A pair of arms outside a crawler's hull swings the camera head up and down. This is one arm.
- At its root a shaft drives it by a square of 8.95 mm, whose sides lie along and across the arm. The square is just under 4 mm long, and a screw with a 15 mm washer holds the arm on.
- At its tip, 126 mm from the shaft's axis, it carries a bush 10 mm outside, 5.5 long, with a flange on the hull's side.
- Together the arms take 27 N m at the shaft when the head is knocked, and each up to 730 N along its length.
- It works in sewage and is hosed down.
- 120 a year, fitting either side.

An arm that is turned by its root works as a cantilever, so bending settles the section. Half of 27 N m on a bar 12 high and 4 thick gives 13.5 / 0.096 = 140 MPa, and the push along it adds 15 at most. Stainless 304 takes that and needs no coating against sewage.

The shape is flat, so a laser cuts it from 4 mm sheet without tooling. The tip's eye is then reamed to 10 for the bush, and the root's square broached to 9, because a cut edge is too rough for either.

The root is a round of 19, which leaves about 3 mm outside the square's corners; the tip needs only 16 round its bush. Fillets of 15 mm run both rounds into the bar, so that the bending meets no sharp corner. With nothing on either face, one part serves left and right.

CAD program (build123d, mm):

```python
"""Lower link."""

from build123d import *

LINK_L = 126
LINK_T = 4
LINK_END, LINK_HUB, LINK_BAR = 16, 19, 12
LINK_BUSH = (8, 10, 5.5, 15, 1)
LIFT_SQUARE = 9
FOOT = (Align.CENTER, Align.CENTER, Align.MIN)


def link_plate(first_end):
    """A flat bar with a round at each end, the first one on the shaft."""
    with BuildSketch(mode=Mode.PRIVATE) as link:
        Rectangle(LINK_L, LINK_BAR, align=(Align.MIN, Align.CENTER))
        Circle(first_end / 2)
        with Locations((LINK_L, 0)):
            Circle(LINK_END / 2)
        fillet([v for v in link.vertices() if abs(abs(v.Y) - LINK_BAR / 2) < 0.01], 15)
    return link.face()


with BuildPart() as link:
    extrude(link_plate(LINK_HUB), LINK_T, dir=(0, 0, 1))
    with Locations((LINK_L, 0)):
        Hole(LINK_BUSH[1] / 2)
    Box(LIFT_SQUARE, LIFT_SQUARE, LINK_T, align=FOOT, mode=Mode.SUBTRACT)

result = link.part
```
